A steel spring tongue sticks out of the back of a server power module, and pressing it down unlocks the module. It needs something a thumb can find and push.
- Tongue: 11 wide, 1 thick, 13.5 long from where the part begins. A hole 3.4 long and 4.8 wide is centred 8.5 from that point.
- The part goes on by hand from the tongue's free end and must stay on.
- A mains plug may sit below. Its top lies between 3.1 and 6.1 mm under the tongue's middle. The part must clear the higher plug at rest and land on the lower one within 4 mm of travel.
- Thumb force 25 N, with shoves to 60 N.
- Air up to 65 °C; flame rating V-0; green, the colour for "release".
- 100,000 a year.

I mould it in green PC-ABS V-0, which is tough enough for a snap.

The cap is 16.5 long and 20 wide. Its top is dished, with the outer end about 1 mm higher than the middle so the thumb doesn't slide off. The underside slopes to 2.6 below the tongue's middle at the outer end. The tongue has 0.1 of play under the roof, so the cap settles onto it and the outer end comes to lie 2.7 below. There it clears the high plug by 0.4 and meets the low one after 3.4 mm, within the 4 allowed. An end drawn at 3.0 would settle to 3.1 and touch the high plug.

The tongue enters a slot 11.4 x 1.2 over a 5 mm strap, then lies close under the roof. A barb 4 wide hangs from the roof into the tongue's hole. Its ramp faces the incoming tongue and its upright face stops the cap pulling off.

Beyond the strap the cap is open underneath. This keeps the side walls near 1.5 and lets the mould's core form pocket and barb together; only the slot needs a slide. Outer faces have 2 degrees of draft.

The model, in FreeCAD:

```python
"""Thumb cap. The origin is the middle of the tongue where it enters; the mould parts at z = 0."""

import math

import FreeCAD as App
import Part
from FreeCAD import Vector

PLAY = 0.1
LEAF_T = 1
TONGUE_W = 11
CAP_X, CAP_L, CAP_W, CAP_WALL = -197, 16.5, 20, 1.5
CAP_TOP, CAP_BOTTOM = (2.1, 2, 3.2), (-1.7, -2.6)  # from the tongue's middle, front to rear
STRAP, BARB_X, BARB_L, BARB_W, BARB_H, CAP_PLAY = 5, -207, 3, 4, 0.8, 0.2
DRAFT = 1

slot, barb = LEAF_T / 2 + PLAY, BARB_X - CAP_X


def outline(corners, radius, grow, z):
    """Anticlockwise wire with its square corners rounded, then offset outwards by grow."""
    points = [Vector(x, y, z) for x, y in corners]
    arcs = []
    for i, corner in enumerate(points):
        into = (corner - points[i - 1]).normalize()
        out = (points[(i + 1) % len(points)] - corner).normalize()
        centre = corner + (out - into) * radius
        r = radius + grow * into.cross(out).z  # inside corners shrink as the outline grows
        arcs.append((centre - out * r, centre + (into - out) * (r / math.sqrt(2)), centre + into * r))
    edges = []
    for i, arc in enumerate(arcs):
        edges.append(Part.Arc(*arc).toShape())
        edges.append(Part.LineSegment(arc[2], arcs[(i + 1) % len(arcs)][0]).toShape())
    return Part.Wire(edges)


plan = [(-CAP_L, -CAP_W / 2), (0, -CAP_W / 2), (0, CAP_W / 2), (-CAP_L, CAP_W / 2)]
cap_slope = math.tan(math.radians(2 * DRAFT))
cap = Part.makeLoft([outline(plan, 1.5, -abs(z) * cap_slope, z) for z in (-4, 0, 4)], True, True)

# dished for the thumb
front_top = Vector(0, -CAP_W, CAP_TOP[0])
rear_top = Vector(-CAP_L, -CAP_W, CAP_TOP[2])
rear_bottom = Vector(-CAP_L, -CAP_W, CAP_BOTTOM[1])
front_bottom = Vector(0, -CAP_W, CAP_BOTTOM[0])
profile = Part.Wire([
    Part.Arc(front_top, Vector(-CAP_L / 2, -CAP_W, CAP_TOP[1]), rear_top).toShape(),
    Part.LineSegment(rear_top, rear_bottom).toShape(),
    Part.LineSegment(rear_bottom, front_bottom).toShape(),
    Part.LineSegment(front_bottom, front_top).toShape(),
])
dish = Part.Face(profile).extrude(Vector(0, 2 * CAP_W, 0))
cap = cap.common(dish)
top = max(cap.Faces, key=lambda face: face.CenterOfMass.z)
cap = cap.makeFillet(0.9, top.Edges)

# open underneath, round the strap
rear, front = -CAP_L + CAP_WALL, -CAP_WALL
outer, inner = CAP_W / 2 - CAP_WALL, TONGUE_W / 2 + CAP_WALL
pocket = [
    (rear, -outer),
    (front, -outer),
    (front, -inner),
    (-STRAP, -inner),
    (-STRAP, inner),
    (front, inner),
    (front, outer),
    (rear, outer),
]
pocket_grow = 4 * math.tan(math.radians(DRAFT))
cap = cap.cut(
    Part.makeLoft(
        [outline(pocket, 0.5, 0, slot), outline(pocket, 0.5, pocket_grow, slot - 4)], True, True
    )
)

tongue_w = TONGUE_W + 2 * CAP_PLAY
cap = cap.cut(
    Part.makeBox(STRAP + 0.5, tongue_w, 2 * slot, Vector(-STRAP - 0.5, -tongue_w / 2, -slot))
)

hook = Part.makePolygon([
    Vector(barb, -BARB_W / 2, slot),
    Vector(barb, -BARB_W / 2, slot - BARB_H),
    Vector(barb + 0.8, -BARB_W / 2, slot - BARB_H),
    Vector(barb + BARB_L, -BARB_W / 2, slot),
    Vector(barb, -BARB_W / 2, slot),
])
cap = cap.fuse(Part.Face(hook).extrude(Vector(0, BARB_W, 0)))

result = cap.removeSplitter()
Part.show(result)
```
